- The face to which any tool of a 225 kg robot is bolted.
- Datum: the tool face, on its axis; the dowel hole is at 0°.
- Tool side, ISO 9409-1: 200 mm outside, 100 mm centring bore, eleven M12 threads and one 12 mm dowel hole at 30° steps on a 160 mm circle.
- Reducer side: the output's flat face lies 20 mm behind the datum. It is 159.9 mm across and has twelve M10 threads on a 126 mm circle, the first at 15°.
- The reducer's fixed case begins 26 mm behind the datum.
- A bundle of lines 46 mm across passes through the middle.
- A gauge for calibrating axis 6 enters a 6 mm hole in the rim, reamed 8 mm deep, 10 mm behind the datum and 105° clockwise from the dowel hole as seen from the tool.
- Nothing may stand out of the tool face but the dowel, 12 x 24 mm, which is pressed in for half its length.
- Loads: 2,390 Nm of twist and 3,060 Nm of bending at peak.
- 600 a year.

The standard fixes the front and the reducer fixes the back. The design lies in the 20 mm between them.

Twelve M10 screws hold it. Clamped with 45 kN each, they carry 12 x 45 kN x 0.12 x 63 mm = 4,080 Nm by friction, against 2,390 Nm. Bending adds 2 x 3,060 Nm / (12 x 63 mm), about 8 kN, to the worst one. Their heads are sunk 11 mm, so they end 1 mm under the tool face and still have 9 mm of steel beneath.

The M10 holes lie halfway between the M12 threads, which leaves nearly 10 mm of steel between them.

At the back a recess 160 mm across and 4 mm deep centres the flange on the output. Its rim ends 2 mm short of the fixed case. The middle is open at 62 mm for the lines.

C45 holds the M12 threads through many tool changes. They run right through, so a tool's screws may reach in 18 mm at most: past 20 mm they strike the output and leave the tool loose. The flange is turned from a ring, then drilled and tapped; only its rim is painted.

CAD program (CadQuery, mm):

```python
"""Tool flange."""

import cadquery as cq

LEAD_IN = 0.8  # chamfer of bores, spigots and shaft ends
FLANGE_X = 200
OUTPUT_6_X = 180
SEAT = OUTPUT_6_X - FLANGE_X  # height of the face on the reducer's output
BOTTOM = SEAT - 4


def reamed(d, depth):
    """The tool of a reamed hole from the origin down, with the tip of its drill."""
    drill = d - 0.2
    return (
        cq.Workplane("XZ")
        .polyline([(0, 0.5), (d / 2, 0.5), (d / 2, -depth), (drill / 2, -depth), (0, -depth - 0.3 * drill)])
        .close()
        .revolve(360, (0, 0), (0, 1))
    )


# half section, from corners (radius, z)
profile = [
    (100 - LEAD_IN, BOTTOM), (100, BOTTOM + LEAD_IN),
    (100, -LEAD_IN), (100 - LEAD_IN, 0),
    (50 + LEAD_IN, 0), (50, -LEAD_IN),
    (50, -7),
    (31 + LEAD_IN, -7), (31, -7 - LEAD_IN),
    (31, SEAT + LEAD_IN), (31 + LEAD_IN, SEAT),
    (80, SEAT),
    (80, BOTTOM + LEAD_IN), (80 + LEAD_IN, BOTTOM),
]
piece = cq.Workplane("XZ").polyline(profile).close().revolve(360, (0, 0), (0, 1))

# M10 cap screws into the reducer's output, their heads sunk
piece = (
    piece.copyWorkplane(cq.Workplane("XY"))
    .polarArray(63, 15, 360, 12)
    .cboreHole(11, 19, 11)
)

# M12 threads for the tool, with a dowel in the twelfth place
piece = (
    piece.copyWorkplane(cq.Workplane("XY"))
    .polarArray(80, 30, 300, 11)
    .hole(12)
)
piece = piece.cut(reamed(12, 12).translate((80, 0, 0)))

# hole in the rim for the pin of the calibration gauge
sync_hole = (
    reamed(6, 8)
    .rotate((0, 0, 0), (0, 1, 0), 90)
    .translate((100, 0, -10))
    .rotate((0, 0, 0), (0, 0, 1), -105)
)
piece = piece.cut(sync_hole)

result = piece
```
